Close the underside of a robot's cast base, so that nothing on the bench touches the cables inside. The base has a round recess, 166 mm across and 4.5 mm deep, with four M4 threads on a 153 mm circle, the first 22.5° to the left of straight ahead, seen from above. The bench is flat and lies against the base's rim, so nothing may stand out of the recess.

The cable bundle hangs in a slack loop above. The lowest point of that loop must be held by a clamp with one M4 screw, 20 mm to the left of the centre. The load is only the bundle's own weight and its tug as the robot turns. It is dry there. Plan for 400 a year.

Height is the tight dimension. The recess is 4.5 mm deep and an M4 button head is 2.2 mm high, so a 1.5 mm sheet leaves 0.8 mm above the bench. A 3 mm sheet would let the heads touch it.

The cover is a plain disc of 5052 aluminium, laser cut and powder coated. At 164 mm it has 1 mm of play all round in the recess. Four 4.5 mm holes take the screws, and a fifth, 20 mm off centre, holds the cable clamp. With the clamp on the cover, the loop's low point is fixed to a part that comes off from below.

CAD program (build123d, mm):

```python
"""Bottom cover. x points straight ahead, y to the left and z up.

The disc is drawn with its underside at z = 0, which lies 3 mm above the bench; the screws' z counts from the bench.
"""

from math import cos, radians, sin
from typing import NamedTuple
from build123d import *

Z = Vector(0, 0, 1)
PITCH = {3: 0.5, 4: 0.7, 5: 0.8, 6: 1, 8: 1.25, 10: 1.5}
CLEARANCE = {3: 3.4, 4: 4.5, 5: 5.5, 6: 6.6}


class Holes(NamedTuple):
    """Equal holes from their mouths; way points out of the piece. kind: drill, tap, ream or flat."""

    points: list
    way: Vector
    d: float
    depth: float
    kind: str = "drill"
    through: bool = True

    @property
    def drilled(self):
        """Depth of the full drilled diameter."""
        return self.depth + (0 if self.through else {"tap": 1.6 * PITCH.get(self.d, 0), "ream": 0.6}.get(self.kind, 0))

    @property
    def drill(self):
        return round(self.d - {"tap": PITCH.get(self.d, 0), "ream": 0.2}.get(self.kind, 0), 2)


class Bolts(NamedTuple):
    """Equal screws. The points lie on the joint face, way points to the heads, grip is what they clamp."""

    points: list
    way: Vector
    m: int
    length: int
    grip: float
    standard: str = "ISO4762"

    def tapped(self, through=0):
        return Holes(self.points, self.way, self.m, through or self.length - self.grip + 1.6 * PITCH[self.m], "tap", bool(through))

    def clear(self, extra=0):
        return Holes([p + self.way * (self.grip + extra) for p in self.points], self.way, CLEARANCE[self.m], self.grip + extra)

    def sunk(self, d, depth):
        """Counterbores or spot faces for the heads."""
        return Holes([p + self.way * (self.grip + depth) for p in self.points], self.way, d, depth, "flat", False)

    def on(self, plane):
        return self._replace(points=[plane.from_local_coords(p) for p in self.points], way=plane.from_local_coords(self.way) - plane.origin)


def at_z(z, points):
    return [Vector(x, y, z) for x, y in points]


def polar(r, angle):
    return r * cos(radians(angle)), r * sin(radians(angle))


def circle(pcd, count, phase=0):
    return [polar(pcd / 2, phase + 360 * k / count) for k in range(count)]


BOTTOM_RECESS, BOTTOM_DEPTH, BOTTOM_THICK = 166, 4.5, 1.5
BOTTOM_BOLTS = Bolts(at_z(BOTTOM_DEPTH, circle(153, 4, 22.5)), -Z, 4, 8, BOTTOM_THICK, "ISO7380")
CLIP_STRIP = 1
CLIP_EAR = 20
CLIP_BOLT = Bolts(at_z(BOTTOM_DEPTH + 2 * CLIP_STRIP, [(0, CLIP_EAR)]), -Z, 4, 8, BOTTOM_THICK + 2 * CLIP_STRIP, "ISO7380")

with BuildPart() as cover:
    with BuildSketch():
        Circle(BOTTOM_RECESS / 2 - 1)
        with Locations(*[(p.X, p.Y) for p in BOTTOM_BOLTS.points + CLIP_BOLT.points]):
            Circle(CLEARANCE[4] / 2, mode=Mode.SUBTRACT)
    extrude(amount=BOTTOM_THICK)

result = cover.part
```
